Air leaves a gas cabinet through a hole in its ceiling, with a fan above. Hands work just below when cylinders are changed, so the hole needs a guard.

Datum: the ceiling's underside, at the hole's centre.

- The ceiling is 2 mm steel and the hole is 130 × 210. A box above it measures 150 × 250 inside. Within the box, the ceiling has four M4 clinch nuts, on a 100 × 228 rectangle about the hole's centre.
- The fan's blades start 48 above the datum.
- Openings must keep fingers off the blades to ISO 13857: slots over 6 and up to 8 wide need 20 mm distance, and slots over 8 and up to 10 wide need 80.
- Airflow is about 70 m³/h and should hardly be hindered.
- Fan and gas detector are serviced through the hole, so the guard comes off from below with simple tools.
- Dry air with traces of methane or hydrogen. 400 a year.

The distance to the blades fixes the slot width. From the guard's lower face it is 50 mm, enough for 8 mm slots, which need 20, but not for wider ones, which need 80. So the slots are 8 mm wide, the most that is allowed here.

There are 34 of them, each 60 long, in two columns of 17. They fill 126 × 200 mm of the hole and open 15,900 mm². At 70 m³/h the air passes at about 1.2 m/s, which costs next to no pressure.

The plate is 2 mm DC01, laser cut flat and powder coated. Bars 4 mm wide remain between the slots, and a 6 mm bar between the columns.

The outline is 150 × 250 mm with 10 mm corners, so it laps the hole by 10 mm at the sides and 20 at the ends. Four M4 screws in the end laps, on a 100 × 228 mm rectangle, hold it from below.

CAD program (build123d, mm):

```python
"""Guard. Unscrews from below, for fan and detector. Its lower face lies on z = 0, which is 2 below the datum."""

from build123d import *

MID = 2
THICK = 3
M4_HOLE = 4.5
SIDES = (-1, 1)
BOX_W = 150
BOX_D = 250
BOX_R = 10
GUARD_SLOT, GUARD_PITCH, GUARD_COUNT = (60, 8), (66, 12), (2, 17)  # 50 from the blades, where ISO 13857 asks 20
GUARD_HOLES = [(s * 50, t * 114) for s in SIDES for t in SIDES]


def pierce(plane, d, points, reach=THICK):
    """Holes through the sheet that lies at the plane."""
    with BuildSketch(plane) as holes:
        with Locations(*points):
            Circle(d / 2)
    extrude(holes.sketch, reach, both=True, mode=Mode.SUBTRACT)


with BuildPart() as guard:
    with BuildSketch():
        RectangleRounded(BOX_W, BOX_D, BOX_R)
        with GridLocations(*GUARD_PITCH, *GUARD_COUNT):
            SlotOverall(*GUARD_SLOT, mode=Mode.SUBTRACT)
    extrude(amount=MID)
    pierce(Plane.XY, M4_HOLE, GUARD_HOLES)

result = guard.part
```
